The fork joins a robot's neck post to the cross on which its head nods. Datum: centre of the nodding axis; x forward, y left, z up, in mm.

- Post: Ø24, top at z = −28, with a Ø5.96 pilot 4 high and M3 threads 8 deep at x = ±7.5.
- Cross: 22 × 14 × 10 (x, y, z), turning on two Ø4 × 10 dowels along y, which stay fixed in the fork.
- The fork stops the head just past 30° of nod. The head's crossbars lie 11.2 to 16.3 fore and aft, underside at z = −4.5.
- Spring pin along y at x = −18, z = −24.5, seat Ø4.02 and 10 long; its two springs pull up to 20 N each.
- Springs and pushrods leave y ±18 and x up to 17 free.
- Worst load: 12.4 N·m about the nodding axis, against the stop.
- Six a year.

The stop sets the main height. With the floor at z = −12.6, a crossbar's lower corner lands on its edge at about 33°. There the 12.4 N·m acts at 11.3 mm, so the floor takes about 1,100 N, and the dowels pull up on the arms with nearly as much. Each arm is 12 mm wide and 4.8 mm thick; beside its 4 mm hole 38 mm² remain, and 500 N gives 13 MPa in straight pull. Bending adds more: the cross bears on each dowel about 5.1 mm inward of the arm's middle, and 2,550 N·mm on a section modulus of 31 mm³ (8 × 4.8² / 6) gives another 83 MPa. At 96 MPa in all, aluminium 6061-T6, which yields at about 270 MPa, is still ample.

The arms leave 0.2 mm on each side of the cross. Their dowel holes are 3.98 mm, for a press fit, and are reamed in line so that the cross turns freely.

Below the floor is a solid foot, 24 mm square and 15.4 mm high. Two M3 screws go down through it into the post, with their heads sunk 5.6 mm to clear the cross. A 6 mm hole takes the pilot.

A tail 10 mm wide runs back to x = −23 and holds the spring pin over its whole seat. All this is milled from one block in two set-ups.

The part in CadQuery (millimetres):

```python
"""Neck fork."""

import cadquery as cq

PLAY = 0.2
POST_D = 24
PRESS_HOLE = 3.98
COUNTERBORE = (6, 5.6)
CORNER_R = 3
PIN_D = 4
CROSS = (22, 14, 10)
FORK_FLOOR, FORK_BASE, FORK_R, FORK_TAIL, FORK_SCREW_X, PILOT_D = -12.6, -28, 6, -23, 7.5, 6  # the floor stops the head just past 30 degrees
TAIL_HALF = 5
SPRING_PINS = [(-18, -24.5), (-32, 15.5)]  # x and z from the pivot, on fork and head block

r, inner = POST_D / 2, CROSS[1] / 2 + PLAY
px, pz = SPRING_PINS[0]

tail = (
    cq.Workplane("XY", origin=(0, 0, FORK_BASE))
    .center(FORK_TAIL / 2, 0)
    .rect(-FORK_TAIL, 2 * TAIL_HALF)
    .extrude(FORK_FLOOR - FORK_BASE)
)
foot = (
    cq.Workplane("XY", origin=(0, 0, FORK_BASE))
    .rect(POST_D, POST_D)
    .extrude(FORK_FLOOR - FORK_BASE)
    .edges("|Z")
    .fillet(3.5)
    .union(tail)
    .edges("|Z")
    .edges(cq.selectors.BoxSelector(
        (-r - 1, -TAIL_HALF - 1, FORK_BASE), (-r + 1, TAIL_HALF + 1, FORK_FLOOR)
    ))
    .fillet(CORNER_R)
)

arm = (
    cq.Workplane("XZ", origin=(0, r, 0))
    .moveTo(-FORK_R, FORK_FLOOR)
    .lineTo(-FORK_R, 0)
    .threePointArc((0, FORK_R), (FORK_R, 0))
    .lineTo(FORK_R, FORK_FLOOR)
    .close()
    .extrude(r - inner)
)

fork = (
    foot.union(arm)
    .union(arm.mirror("XZ"))
    .copyWorkplane(cq.Workplane("XY", origin=(0, 0, FORK_FLOOR)))
    .pushPoints([(-FORK_SCREW_X, 0), (FORK_SCREW_X, 0)])
    .cboreHole(3.4, *COUNTERBORE)
    .pushPoints([(0, 0)])
    .hole(PILOT_D)
    .copyWorkplane(cq.Workplane("XZ", origin=(0, -r, 0)))
    .pushPoints([(0, 0)])
    .hole(PRESS_HOLE)
    .pushPoints([(px, pz)])
    .hole(PIN_D)
)

result = fork
```
